Inside a stabilised camera housing, one plate on each side carries the tilt bearing and ties the front ring to the back plate. Eighty a year, the same piece for both sides.

From the tilt axis, the ring's face is 52 mm ahead and the back plate's 70 mm behind. Both have 3.4 mm holes 16 mm above and below the axis, 3 mm outboard of the plate's inner face.

A bearing housing lies on the inner face, with four M3 threads on a 26 mm radius, at 45° to the line of sight. On one side a 36 mm flange passes outward through the plate, on the other a 20 mm shaft. The flange carries a 3 mm pin that reaches out to 22 mm radius within the plate's thickness, and points aft when the camera looks level. The plate must stop the pin at 31° one way and 106° the other, against 0.8 N m.

Each side bears 70 N in a hard landing.

A flat plate does all of this, and a laser cuts its outline, the flange's opening and the stops in one go. Afterwards only the face holes are drilled and the ends tapped.

The thickness comes from the ends. Each has two M3 threads in its edge, 8 mm deep, and 6 mm of 6061 leaves 1.5 mm on either side of them. For 70 N it is far stronger than needed.

The plate is 122 mm long and 48 mm high, with a 60 mm disc around the axis to back the notch for the pin: 7.4 mm of metal remains outside it, where the 48 mm alone would leave 1.4 mm. The opening is 38 mm, 1 mm clear of the flange all round. On one side it widens to 22.6 mm radius, and the ends of that notch stop the pin at its two angles. The pin meets them with 0.8 N m / 20 mm = 40 N. Between notch and nearest screw hole 1.7 mm of metal remains. Two 18 mm holes lighten the plate.

The model, in OpenSCAD:

```openscad
// Cheek.

$fn = 96;

PITCH = 0.5;  // M3
CLEAR = 3.4;  // M3, ISO 273 medium
PLATE = 3;
DRIVE_MOUNT_R = 26;
FLANGE_D = 36;
STOP_R = 22.6;
TILT_STOPS = [-106, 31];
SEAM_X = -55;
CHEEK_T = 6;
CHEEK_SCREW_Z = 16;
BACK_X = 70;
SIDES = [-1, 1];
eps = 0.01;

// A hole from the origin down along -z.
module drilled(d, depth) {
    translate([0, 0, -depth])
        cylinder(d = d, h = depth + eps);
}

// Blind threads: the core hole goes three pitches deeper.
module tapped(d, depth) {
    drilled(d, depth);
    drilled(d - PITCH, depth + 3 * PITCH);
}

// The hole for a drive's flange, its four screws, and the notch whose ends stop the flange's pin at these two angles.
module drive_opening(first, last) {
    intersection() {
        union() {
            polygon(concat([[0, 0]], [
                for (k = [0:6])
                    let (a = first + (last - first) * k / 6)
                        2 * STOP_R * [cos(a), sin(a)]
            ]));
            for (angle = [first, last])
                rotate(angle)
                    translate([0, -1.5])
                        square([2 * STOP_R, 3]);
        }
        circle(STOP_R);
    }
    circle(FLANGE_D / 2 + 1);
    for (angle = [45:90:315])
        rotate(angle)
            translate([DRIVE_MOUNT_R, 0])
                circle(d = CLEAR);
}

module cheek() {
    x0 = SEAM_X + PLATE;
    x1 = BACK_X;
    difference() {
        linear_extrude(CHEEK_T)
            difference() {
                union() {
                    offset(r = 1) offset(delta = -1)
                        translate([x0, -24])
                            square([x1 - x0, 48]);
                    circle(30);
                }
                drive_opening(-TILT_STOPS[1], -TILT_STOPS[0]);
                for (x = [x0 + 15, x1 - 16])
                    translate([x, 0])
                        circle(9);
            }
        for (end = [[x0, -1], [x1, 1]], s = SIDES)
            translate([end[0], s * CHEEK_SCREW_Z, CHEEK_T / 2])
                rotate([0, end[1] * 90, 0])
                    tapped(3, 8);
    }
}

cheek();
```
